A centrifugal fan that holds a window cleaning robot to the glass turns at 19,000 rpm and makes 2.8 kPa; this part closes the open side of its 68 mm impeller and lets the air in at the centre. Nine polycarbonate blades, about 1.1 mm thick at their free edges and 6.4 mm high, curve from 14.9 mm radius through 24 mm at 36° to 32.5 mm at 62°, and the air passage must be 6.0 mm high. From the blades' free edges, the fixed housing's floor lies 2.6 mm away, and a fixed inlet lip 25.8 mm across reaches to within 0.6 mm. The air is damp, the joint to the blades must be permanent, and 100,000 are made a year.

The part spins with the blades and has to be joined to them for good, so I mould it in the same polycarbonate and weld it on.

It is a disc 68 mm across and 1.4 mm thick. Its rim runs at 68 m/s, which stresses the edge of the eye to about 5 MPa, little for polycarbonate. A thin disc is therefore enough.

Nine curved grooves, 1.2 mm wide and 0.4 mm deep, take the blades' edges. They place the disc for welding and bring the passage from 6.4 to 6.0 mm.

The eye is 27 mm wide, so it runs round the fixed lip with 0.6 mm to spare. A collar 29.6 mm across and 0.9 mm high surrounds it and comes within 0.7 mm of the housing's floor. Together they make a narrow, bent path, so less air leaks back from the outlet side to the inlet.

The part in FreeCAD (millimetres):

```python
"""Impeller shroud. z = 0 is the glass; the blades come from above, their free edges at z = 16.6, and the housing's floor lies at z = 14."""

import math
import FreeCAD as App
import Part
from FreeCAD import Vector

IMPELLER_D = 68
EYE_D = 27
BLADES = 9
IMPELLER_Z = 17


def polar(r, degrees, z=0):
    return Vector(r * math.cos(math.radians(degrees)), r * math.sin(math.radians(degrees)), z)


def slot_arc(start, middle, end, thick):
    """Round-ended slot, thick across, along the arc through three points."""
    path = Part.Arc(start, middle, end).toShape()
    first, last = path.FirstParameter, path.LastParameter
    params = (first, (first + last) / 2, last)
    points = [path.valueAt(u) for u in params]
    along = [path.tangentAt(u) * (thick / 2) for u in params]
    across = [t.cross(Vector(0, 0, 1)) for t in along]
    right = [p + n for p, n in zip(points, across)]
    left = [p - n for p, n in zip(points, across)]
    outline = [
        Part.Arc(right[0], right[1], right[2]),
        Part.Arc(right[2], points[2] + along[2], left[2]),
        Part.Arc(left[2], left[1], left[0]),
        Part.Arc(left[0], points[0] - along[0], right[0]),
    ]
    return Part.Face(Part.Wire([arc.toShape() for arc in outline]))


def blade_plan(thick, z):
    """Backward-curved blades, for turning clockwise."""
    plan = []
    for k in range(BLADES):
        at = 360 * k / BLADES
        plan.append(slot_arc(polar(EYE_D / 2 + 1.4, at, z), polar(24, at + 36, z), polar(IMPELLER_D / 2 - 1.5, at + 62, z), thick))
    return plan


shroud = Part.makeCylinder(IMPELLER_D / 2, 1.4, Vector(0, 0, IMPELLER_Z - 1.4))
shroud = shroud.fuse(Part.makeCylinder((EYE_D + 2.6) / 2, 0.9, Vector(0, 0, IMPELLER_Z - 2.3)))
shroud = shroud.cut(Part.makeCylinder(EYE_D / 2, 2.3, Vector(0, 0, IMPELLER_Z - 2.3))).removeSplitter()
shroud = shroud.cut([blade.extrude(Vector(0, 0, -0.4)) for blade in blade_plan(1.2, IMPELLER_Z)])  # the blades are welded into these

result = shroud
Part.show(result)
```
